A steep conveyor in a digging rover is tightened at its foot pulley. An M4 set screw runs through each end of the pulley's axle and pushes against a fixed stop on the outside of the conveyor's side plate. We need that stop.

Measured up the conveyor from the axle's middle position, and out from the side plate:
- The screw's end stands at 20 mm, on the centre line, with its axis 3 mm off the plate.
- The axle moves 4 mm each way in a slot that ends at 8.1 mm.
- Two M4 threads lie behind the side plate at 76 mm, 11 mm each side of the centre line.
- The belt pulls with 224 N in each of two runs, shared by two stops.
- Dry, abrasive dust.
- Four a year.

Two runs of 224 N over two screws put 224 N on each stop. The push comes in 56 mm from the nearest threads, so the part is a flat strut. I cut it by laser from 5 mm aluminium 6061.

The thickness follows from the screw: its axis is 3 mm off the side plate and its radius is 2 mm, so a 5 mm edge just covers its whole end. On a tip about 3 mm across the pressure is some 30 MPa, which the aluminium bears.

The plate starts at 20 mm, well clear of the axle's slot. It is 12 mm wide at the screw and spreads to 34 mm round the two threads. The holes are 4.5 mm, so friction holds the plate: two M4 screws at 2 kN each and a friction of 0.15 give 600 N. Corners are rounded to 2 mm.

The model, in CadQuery:

```python
"""Take-up plate."""

import cadquery as cq


def grid(xs, ys):
    return [(x, y) for x in xs for y in ys]


def both(size):
    return (-size, size)


CLEAR = {3: 3.4, 4: 4.5, 5: 5.5, 6: 6.6, 8: 9}  # ISO 273 medium
JACK_REACH = 20
ELEVATOR_SCREWS = grid((76, 200, 340), both(11))
TAKE_UP_PLATE = (JACK_REACH, ELEVATOR_SCREWS[0][0] + 7, 17, 5)  # ends, half width, thickness


def make_take_up_plate():
    s0, s1, half, thick = TAKE_UP_PLATE
    return (
        cq.Workplane("XY")
        .polyline([(s0, -6), (s1 - 14, -half), (s1, -half), (s1, half), (s1 - 14, half), (s0, 6)])
        .close()
        .extrude(thick)
        .edges("|Z")
        .fillet(2)
        .faces(">Z")
        .workplane(origin=(0, 0, 0))
        .pushPoints(ELEVATOR_SCREWS[:2])
        .hole(CLEAR[4])
    )


result = make_take_up_plate()
```
